The slide of a linear axis needs a cap on each end, which holds a steel stop plate and a snap-on front cover. x counts outward from the slide's end, y from the middle, heights from the axis's base.

- Slide end: 96 wide, heights 78.5 to 110.5, with a tunnel in the middle, 70 wide and open from below up to height 93. M4 threads at y ±20 and 3.3 mm holes, 4 deep, at y ±11.5, all at height 102.
- Stop plate: 2.5 thick, up to 60 wide, heights 79.6 to 107.4, against the slide, with 3.0 mm holes at y ±11.5.
- Front cover: 68 wide, its ribs ending at x 4.2. Its top reaches back to x 0, from height 110 up. Hooks 7 wide at y ±28, height 88.5, reach through and catch outward at x 0, their barbs in the slide's tunnel.
- Buffers press the cover with 650 N at y ±24, height 83.
- A strip and its presser pass below height 79; the presser's tongue, 16 wide, rises to 96 between slide and cap.
- Oily hands, -10 to 60 °C; 4,000 a year.

The buffer's force crosses this part from cover to steel plate, and the steel takes the bending, so a thin web is enough there. I mould the cap in PA6 with 30 % glass, which stays stiff in 1.7 mm walls and stands oil.

The middle is set back to x 4.2 for the cover, with 0.2 mm of play a side. Behind it a 2.5 mm hollow takes the stop plate, which leaves a web of 1.7. That web is squeezed between ribs and steel, not bent. The plate's foot stands over the tunnel and levers on its roof, so each screw holds the plate back with about 650 × (93 - 83) / (102 - 93) = 720 N. Under an M4 button head, 7.6 wide on a 4.7 mm hole, that squeezes the web with some 26 MPa, which this PA6 bears. Below, the middle is open for the strip.

Two pins of 3.1 hold the plate by a light press and reach 3 mm into the slide's holes. Plate and cap therefore arrive together and find their place before the screws go in. Windows let the cover's hooks through, and a bar beside each gives the barb its edge. The wings arch from 4.5 to 7.5 mm. The walls have 1° of draft toward a parting line at the back.

The model, in build123d:

```python
"""End cap."""

import math
from build123d import *

CLEAR = {4: 4.5, 6: 6.6, 8: 9}
LEAD = 0.5  # lead-in chamfer of holes, bores and spigots
PROFILE_H = 76
SLIDE_W = 96
PAD_Z = 111.5
DRAFT = 1
ROOT_R = 0.5
CAP_Z, CAP_EDGE_X, CAP_BULGE, CAP_CORNER_R, CAP_BLEND = (78, 110.5), 4.5, 7.5, 1, 0.8
CAP_WALL, CAP_FRONT_X, CAP_WEB_Z = 1.7, 4.2, (79.3, 109.8)  # behind the cover
CAP_SCREW_Y = 20
CAP_SCREW_Z = 102
PILOT_D = 3
PILOT_Y = 11.5
PILOT_L = 3
PILOT_FIT = 0.1
COVER_W = 68
COVER_Z = (77.3, 111.5)
COVER_BULGE = 9
COVER_PLAY = 0.2
HOOK_Y = 28
HOOK_Z = 88.5
HOOK_W = 7
HOOK_T = 1.1
BARB = 0.6
STOP_T = CAP_FRONT_X - CAP_WALL
SIDES = (1, -1)
X = Vector(1, 0, 0)
UP = (Align.CENTER, Align.CENTER, Align.MIN)


def facing(at, way):
    """The place of a hole or screw whose mouth or head looks that way."""
    return Plane(origin=at, z_dir=way).location


def turned(outline):
    """A body of revolution about z from (radius, z) corners."""
    with BuildPart() as body:
        with BuildSketch(Plane.XZ):
            Polygon(*outline, align=None)
        revolve(axis=Axis.Z)
    return body.part


def bulge(edge, middle, heights, width, wall=0):
    """All that lies behind an arched front, or behind the inside of its wall."""
    low, high = heights
    r = ((high - low) ** 2 / 4 + (middle - edge) ** 2) / (2 * (middle - edge))
    with BuildPart() as room:
        with Locations((middle - r, 0, (low + high) / 2)):
            Cylinder(r - wall, width, rotation=(90, 0, 0))
    return room.part


def drafted(x, depth, y, z, r=0, draft=DRAFT):
    """A block from x along the pull, that narrows by the draft."""
    with BuildPart() as block:
        with BuildSketch(Plane.YZ.offset(x)) as outline:
            with Locations((sum(y) / 2, sum(z) / 2)):
                Rectangle(abs(y[1] - y[0]), z[1] - z[0])
            if r:
                fillet(outline.vertices(), r)
        extrude(amount=abs(depth), dir=X * math.copysign(1, depth), taper=draft)
    return block.part


def cap_hollow():
    """The room in the back of the end cap, for the stop plate and round the catches."""
    recess, (low, high) = COVER_W / 2 + COVER_PLAY, CAP_Z
    with BuildPart() as hollow:
        for side in SIDES:
            add(drafted(0, CAP_BULGE, (side * (recess + CAP_WALL), side * (SLIDE_W / 2 - CAP_WALL)), (low + CAP_WALL, high - CAP_WALL)))
        add(bulge(CAP_EDGE_X, CAP_BULGE, CAP_Z, SLIDE_W, CAP_WALL), mode=Mode.INTERSECT)
        add(drafted(0, STOP_T, (-recess, recess), (low - 1, CAP_WEB_Z[1] - CAP_WALL)))
        fillet(hollow.edges().filter_by(lambda edge: edge.center().X > 0.1), ROOT_R)
        for side in SIDES:
            catch = HOOK_Y + 0.1
            add(drafted(0, CAP_FRONT_X, (side * catch, side * (catch + CAP_WALL)), (HOOK_Z - HOOK_W / 2, HOOK_Z + HOOK_W / 2), draft=-DRAFT), mode=Mode.SUBTRACT)
    return hollow.part


recess, pilot = COVER_W / 2 + COVER_PLAY, (PILOT_D + PILOT_FIT) / 2
with BuildPart() as cap:
    add(drafted(0, CAP_BULGE + 1, (-SLIDE_W / 2, SLIDE_W / 2), CAP_Z, CAP_CORNER_R))
    add(bulge(CAP_EDGE_X, CAP_BULGE, CAP_Z, SLIDE_W + 2), mode=Mode.INTERSECT)
    fillet(cap.faces().sort_by(Axis.X)[-1].edges(), CAP_BLEND)
    # the middle is set back for the blue cover, and open below for the presser
    add(drafted(CAP_FRONT_X, COVER_BULGE, (-recess, recess), COVER_Z, draft=-DRAFT), mode=Mode.SUBTRACT)
    for heights in (CAP_WEB_Z[1], PAD_Z), (PROFILE_H, CAP_WEB_Z[0]):
        add(drafted(CAP_FRONT_X, -CAP_FRONT_X, (-recess, recess), heights), mode=Mode.SUBTRACT)
    add(cap_hollow(), mode=Mode.SUBTRACT)
    for side in SIDES:
        with Locations(facing((0, side * CAP_SCREW_Y, CAP_SCREW_Z), X)):
            Cone(CLEAR[4] / 2, CLEAR[4] / 2 + 0.08, CAP_FRONT_X, align=UP, mode=Mode.SUBTRACT)
        with Locations(facing((0, side * PILOT_Y, CAP_SCREW_Z), X)):
            add(turned([(0, -PILOT_L), (pilot - LEAD, -PILOT_L), (pilot, 2 * LEAD - PILOT_L), (pilot, STOP_T), (0, STOP_T)]))
        window = (side * (HOOK_Y - HOOK_T - 2 * BARB), side * (HOOK_Y + 0.15))
        add(drafted(0, CAP_FRONT_X, window, (HOOK_Z - HOOK_W / 2 - 0.3, HOOK_Z + HOOK_W / 2 + 0.3), draft=-DRAFT), mode=Mode.SUBTRACT)

result = cap.part
```
